- Presents a charge socket, a key switch and a reset button behind a locked hatch.
- Datum: centreline of an upright post, 30 mm wide, with two M6 threads 36 mm apart vertically. The hatch's opening is level with their middle, 60 mm high, and reaches about 140 mm to one side of the post.
- All three units have M16 barrels, fronts up to 22 mm across, and 19 mm hexagon nuts behind.
- Fingers need room to turn the key and seat the plug without touching the next unit.
- A plug or key is pushed with 50 N, and should not feel springy.
- Dry to damp air; bare hands touch the edges.
- 10 a year.

The post stands off the opening's middle, so the panel has to reach out from it. It is a flat plate, 160 x 70 mm, flush with the post's far edge and ending 145 mm out on the hatch's side. The units sit in a row at 35, 75 and 115 mm; with 22 mm fronts that leaves 18 mm between them.

Stiffness sets the thickness. A 50 N push on the last unit acts 100 mm from the post's edge. In 4 mm aluminium that bends it by about 0.6 mm; in 2 mm it would be eight times as much, about 5 mm.

It is laser-cut from 5052, with 16.4 mm holes for the barrels and 6.6 mm for the post's screws. Tumbling takes the sharp edges off, and then it is anodised.

The part in CadQuery (millimetres):

```python
"""Service panel."""

import cadquery as cq

BARREL_D = 16
POST_W = 30
SERVICE_BOLTS = 36
SERVICE_L = 160
SERVICE_H = 70
SERVICE_T = 4
SERVICE_U = (75, 115, 35)
CLEAR = {3: 3.4, 4: 4.5, 5: 5.5, 6: 6.6, 8: 9}  # ISO 273
SIDES = (-1, 1)

result = (
    cq.Workplane("XY")
    .box(SERVICE_L, SERVICE_H, SERVICE_T, centered=(True, True, False))
    .edges("|Z")
    .fillet(6)
    .translate((SERVICE_L / 2 - POST_W / 2, 0, 0))
    .faces(">Z")
    .workplane(origin=(0, 0, 0))
    .pushPoints([(0, side * SERVICE_BOLTS / 2) for side in SIDES])
    .hole(CLEAR[6])
    .pushPoints([(u, 0) for u in SERVICE_U])
    .hole(BARREL_D + 0.4)
)
```
